A pool-cleaning robot must lose its water quickly when it is lifted out, yet draw none in through its drains while the pump runs. Each drain needs a non-return closure on the outside of the hull.

- Datum: the middle of the drain, on the hull's outer face; y points toward the fixing holes.
- Three openings, each 24 wide and 34 high, at x = -29, 0 and 29.
- Three 4 mm holes at the same x and y = 26, through a 2.5 mm wall.
- Behind the upright wall, a corner post of the filter basket stands 3.3 mm from the wall at one of the outer holes.
- Free flat surface: x within ±57, y from -26 to 37.
- It serves on an upright wall, holes uppermost, and under a level floor.
- Suction inside reaches about 7 kPa; the water's own weight must open it.
- Chlorinated or salt water to 35 °C, then sun.
- Fitted by hand, without tools.
- 90,000 a year.

Suction of 7 kPa presses on each 24 x 34 mm opening with 5.7 N, while only the weight of water opens the flap. So it should be a soft sheet that bends beside its fixings, with no hinge. I choose EPDM, which stands pool water and sun, and mould it 1.2 mm thick.

The sheet is 92 x 56 mm. It laps 5 mm over the outer openings at the sides and 6 mm below them, enough to seal on a flat wall, and stays inside the free surface.

Three studs are moulded on. Each has a 4 mm neck and a 5.2 mm head, which tapers to a round waist, 2.4 mm across, and widens from there into a 3 mm tail, 15 mm long, to draw it through the hole. The head starts 2.55 mm behind the sheet, just clear of the 2.5 mm wall. Being soft, the studs also strip out of the mould without slides: the steel round the waist squeezes the tail by 20%, and that round the neck squeezes the head by 23%. A thicker tail could tear off there.

Without a tail, a stud can't be pulled in by hand: even a slim taper that ends 4 mm behind the wall jams with 1.8 mm of its tip in the 2.5 mm wall, so nothing shows inside to grip. It is also 0.7 mm too long for the basket's post. Of the tail, 13.6 mm shows inside when the taper meets the hole. Once the head is in, the tail is torn off at the waist, so that the stud ends 2.5 mm behind the wall, 0.8 mm short of the post. A nick would tear while the head is still being pulled in; the smooth waist bears some 45 N, at 10 MPa. Samples must show that a wetted stud comes in with clearly less, and that a sharper tug then tears the tail off at the waist by hand. They must also show that the studs leave the hot mould with their tails on.

The model, in build123d:

```python
"""Drain flap. The pump sucks it shut; it falls open when the robot is lifted out"""

from math import atan2, cos, tan
from build123d import *

WALL = 2.5
STUD = 4
WAIST, TAIL = 2.4, (3, 15)  # the tail's thickness and length; it is torn off at the waist once the stud is in
DRAIN_CELLS = (-29, 0, 29)
DRAIN_STUD = 26


def contour(points, inset=0):
    """A polygon of (x, y, corner radius), moved inward by inset."""
    corners = [Vector(p[0], p[1]) for p in points]
    turn = 1 if sum(a.cross(b).Z for a, b in zip(corners, corners[1:] + corners[:1])) > 0 else -1
    pieces = []
    for k, (corner, point) in enumerate(zip(corners, points)):
        a, b = (corner - corners[k - 1]).normalized(), (corners[(k + 1) % len(corners)] - corner).normalized()
        bend = atan2(a.cross(b).Z, a.dot(b))
        corner += Vector(0, 0, turn).cross(a + b) * (inset / (1 + a.dot(b)))
        if len(point) > 2 and point[2]:
            r = max(point[2] - inset * turn * (1 if bend > 0 else -1), 0.3)
            reach = r * tan(abs(bend) / 2)
            pieces.append([corner - a * reach, corner + (b - a).normalized() * (r / cos(bend / 2) - r), corner + b * reach])
        else:
            pieces.append([corner])
    edges = []
    for k, (piece, following) in enumerate(zip(pieces, pieces[1:] + pieces[:1])):
        assert (following[0] - piece[-1]).dot(corners[(k + 1) % len(corners)] - corners[k]) > 0, f"no room for the radius at {points[k]}"
        if len(piece) == 3:
            edges.append(Edge.make_three_point_arc(*piece))
        edges.append(Edge.make_line(piece[-1], following[0]))
    return Wire(edges)


def turned(profile, angle=360):
    """An (r, z) profile revolved about z."""
    return Solid.revolve(Face(Plane.XZ * contour(profile)), angle, Axis.Z)


def stud():
    """A rubber stud that is pulled through the hull's wall by its tail. Its waist lies 2.5 behind the wall, clear of the basket."""
    r, waist, tail, end = STUD / 2, WAIST / 2, TAIL[0] / 2, -WALL - 2.5 - TAIL[1]
    return turned([(0, 0.5), (r, 0.5), (r, -WALL - 0.05), (r + 0.6, -WALL - 0.05), (r + 0.6, -WALL - 0.8),
                   (waist, -WALL - 2.2, 0.5), (waist, -WALL - 2.6, 0.5), (tail, -WALL - 3.4), (tail, end), (0, end)])


with BuildPart() as flap:
    with BuildSketch():
        with Locations((0, 5)):
            RectangleRounded(92, 56, 4)
    extrude(amount=1.2)
    add([stud().translate((x, DRAIN_STUD, 0)) for x in DRAIN_CELLS])

result = flap.part
```
